Top skin for a picking robot's deck, 20 a year, outdoors. x is from the centreline, y rearward. It is welded onto a steel tube frame, x ±495, y −680 to 860; fender walls stand on it at x ±498. The frame's 40 mm tubes run round its edge, along x ±322 and, between those two, across at y −265 and 345. Flat ribs run along x ±190, beside the covers, and from x 342 outward under the front and rear walls of the posts.

Three covers, 376 wide and 350, 570 and 450 long, lie at y −460, 40 and 590. Each carries a 20 kg crate on M6 screws 10 mm inside its edge, at most 150 apart. A 270 × 500 battery lifts out through the middle one.

From below: M6 at x ±322, y −590, −120, 480, 790; M5 into the fenders at x ±440, y −620, 220, 805. From above: M5 at x ±204, y −620, −150, 300, 810. The cowl needs M5 studs at x 0 and ±150, y −658. Cable glands: M32 at x 262, y −313, 225, 490, 763; M20 at x 282, y −398, 140, 678, and x −262, y 763. Hollow posts, 100 square, at x 310, y −420, 118, 656 must drain beyond x 340.

The frame carries the loads, so the skin can be thin: 1.5 mm S235, which welds to the tubes. It is one laser-cut blank, 996 × 1,540, wide enough for the fender walls to stand on.

The three openings are each 40 mm smaller than their cover both ways. That leaves a 20 mm rim for the screws and a seal, and makes the middle opening 336 × 530, so the battery passes with 30 mm to spare in its length.

A thread in 1.5 mm sheet would hold barely two turns. Screws that end in the plate therefore get pressed-in clinch nuts, in holes of 8.7 mm for M6 and 6.4 for M5. The cowl's studs are pressed in too. The screws that go up into the fenders get 6.6 mm holes, which leave room to align them.

Gland holes are 0.3 over their threads. A 6 mm drain at x 350 lies inside each post but outside the x 340 line.

The part in CadQuery (millimetres):

```python
"""Deck plate."""

import math
import cadquery as cq

DECK_BOLTS = [(side * 322, y) for side in (-1, 1) for y in (-590, -120, 480, 790)]
BATTERY_Y = 40
DECK_FRONT = -680
DECK_REAR = 860
DECK_T = 1.5
FENDER_HALF = 498
FENDER_SCREWS = [(side * 204, y) for side in (-1, 1) for y in (-620, -150, 300, 810)]
TAB_X = 440
TAB_YS = (-620, 220, 805)
COWL_SCREWS = [(x, DECK_FRONT + 22) for x in (-150, 0, 150)]
COVERS = {  # width and length
    "Front hatch": (376, 350), "Battery hatch": (376, 570), "Rear hatch": (376, 450),
}
HATCH_YS = {"Front hatch": -460, "Battery hatch": BATTERY_Y, "Rear hatch": 590}
COVER_RIM = 20
COVER_PITCH = 150
PEDESTAL_WAY_X = 282
FENDER_WAY = (262, 85)
CHARGE_WAY_Y = 490
DRAIN_X = 350  # of the hollow posts, beyond x 340
COLUMN_YS = (-398, 140, 678)
FOOT_Y = -22
CLEAR = {2: 2.4, 3: 3.4, 4: 4.5, 5: 5.5, 6: 6.6, 8: 9, 10: 11, 12: 13.5}
CLINCH_HOLE = {4: 5.4, 5: 6.4, 6: 8.7}
SIDES = (-1, 1)

DECK_MID = (DECK_FRONT + DECK_REAR) / 2
FENDER_WAY_YS = [y + FENDER_WAY[1] for y in COLUMN_YS]
DECK_GLANDS = {  # thread and places
    "Pedestal gland": (20, [(PEDESTAL_WAY_X, y) for y in COLUMN_YS]),
    "Fender gland": (32, [(FENDER_WAY[0], y) for y in (*FENDER_WAY_YS, CHARGE_WAY_Y)]),
    "Stop gland": (20, [(-FENDER_WAY[0], FENDER_WAY_YS[-1])]),
}
TABS = [(side * TAB_X, y) for side in SIDES for y in TAB_YS]


def cover_screws(name, x=0, y=0):
    """Evenly round the middle of the rim."""
    wide, long = (size - COVER_RIM for size in COVERS[name])
    across, along = math.ceil(wide / COVER_PITCH), math.ceil(long / COVER_PITCH)
    return [(x + wide * (i / across - 0.5), y + long * (j / along - 0.5)) for i in range(across + 1) for j in range(along + 1) if i in (0, across) or j in (0, along)]


def cover_opening(name):
    wide, long = (size - 2 * COVER_RIM for size in COVERS[name])
    return cq.Workplane("XY").box(wide, long, 4 * DECK_T).edges("|Z").fillet(10)


def hatch_screws():
    return [spot for name, y in HATCH_YS.items() for spot in cover_screws(name, 0, y)]


plate = (
    cq.Workplane("XY")
    .box(2 * FENDER_HALF, DECK_REAR - DECK_FRONT, DECK_T, centered=(True, True, False))
    .edges("|Z")
    .fillet(3)
    .translate((0, DECK_MID, -DECK_T))
)
for name, y in HATCH_YS.items():
    plate = plate.cut(cover_opening(name).translate((0, y, 0)))
for thread, spots in DECK_GLANDS.values():
    plate = plate.pushPoints(spots).hole(thread + 0.3)

result = (
    plate
    .pushPoints([(DRAIN_X, y + FOOT_Y) for y in COLUMN_YS]).hole(6)
    .pushPoints(FENDER_SCREWS).hole(CLINCH_HOLE[5])
    .pushPoints(TABS).hole(CLEAR[6])
    .pushPoints(COWL_SCREWS).hole(5)
    .pushPoints([*DECK_BOLTS, *hatch_screws()]).hole(CLINCH_HOLE[6])
)
```
